- A raised platform on a walking robot's back, for a computer holder, two switches and two fuses.
- Datum: x aft, y to the right from the midline.
- It stands on four M3 posts at x = 8 and 76, y = ±26. The holder's screws pass through at the same points. The holder carries a 0.5 kg computer. Its base covers the deck from the front edge to x = 88.5; it is hollow, open below and vented at both ends.
- A regulator sits 3 mm below, centred at x = 46 and measuring 68 × 44 mm. Its fins need air from above.
- Two snap-in rocker switches need openings of 19.2 × 12.9 mm at x = 112, y = ±8. Allow for a 20 N push.
- Two fuse holders take M3 screws at x = 103, y = ±23.
- Users touch the edges often. 5 a year.

The switches sit 36 mm behind the rear posts, so a finger on them bends the deck like a springboard. It is a laser-cut plate of 6061, 3 mm thick. About 41 mm of metal is left across the line of the rear posts, and a 20 N push gives 20 × 36 / 62 = 12 MPa there.

A 72 × 36 mm opening lies over the regulator and lets its heat rise into the hollow holder and out through the vents there, instead of collecting under the plate. It stays clear of the four post holes.

The two switch openings leave a 3.1 mm bridge between them and 4.4 mm to the rear edge. The fuse holders' screws thread straight into the plate.

The outline is 134 × 84 mm with 6 mm corners, which are kind to hands. The laser leaves the rim sharp, so the plate, which is short enough for the tumbler, is tumbled until no edge is sharp, and only then anodised. Black anodising resists the handling.

The part in FreeCAD (millimetres):

```python
"""Deck."""

import FreeCAD as App
import Part
from FreeCAD import Vector

CLEAR = {2: 2.4, 3: 3.4}
POSTS = [(x, y) for x in (8, 76) for y in (-26, 26)]
DECK_X = (-8, 126)
DECK_W = 84
DECK_T = 3
DECK_VENT = (72, 36, 5)  # over the regulator's fins
REGULATOR_X = 46
SWITCHES, SWITCH_CUT = [(112, -8), (112, 8)], (19.2, 12.9)
FUSES = [(103, y) for y in (-23, 23)]


def plate(x, y, length, width, radius=0):
    """A plate of the deck's thickness, centred on x, y, with rounded corners."""
    box = Part.makeBox(length, width, DECK_T, Vector(x - length / 2, y - width / 2, 0))
    if radius:
        upright = [e for e in box.Edges if e.BoundBox.ZLength > DECK_T / 2]
        box = box.makeFillet(radius, upright)
    return box


deck = plate(sum(DECK_X) / 2, 0, DECK_X[1] - DECK_X[0], DECK_W, 6)

cuts = [Part.makeCylinder(CLEAR[3] / 2, DECK_T, Vector(x, y, 0)) for x, y in POSTS]
cuts += [Part.makeCylinder(3 / 2, DECK_T, Vector(x, y, 0)) for x, y in FUSES]
cuts.append(plate(REGULATOR_X, 0, *DECK_VENT))
cuts += [plate(x, y, *SWITCH_CUT) for x, y in SWITCHES]

result = deck.cut(cuts)
Part.show(result)
```
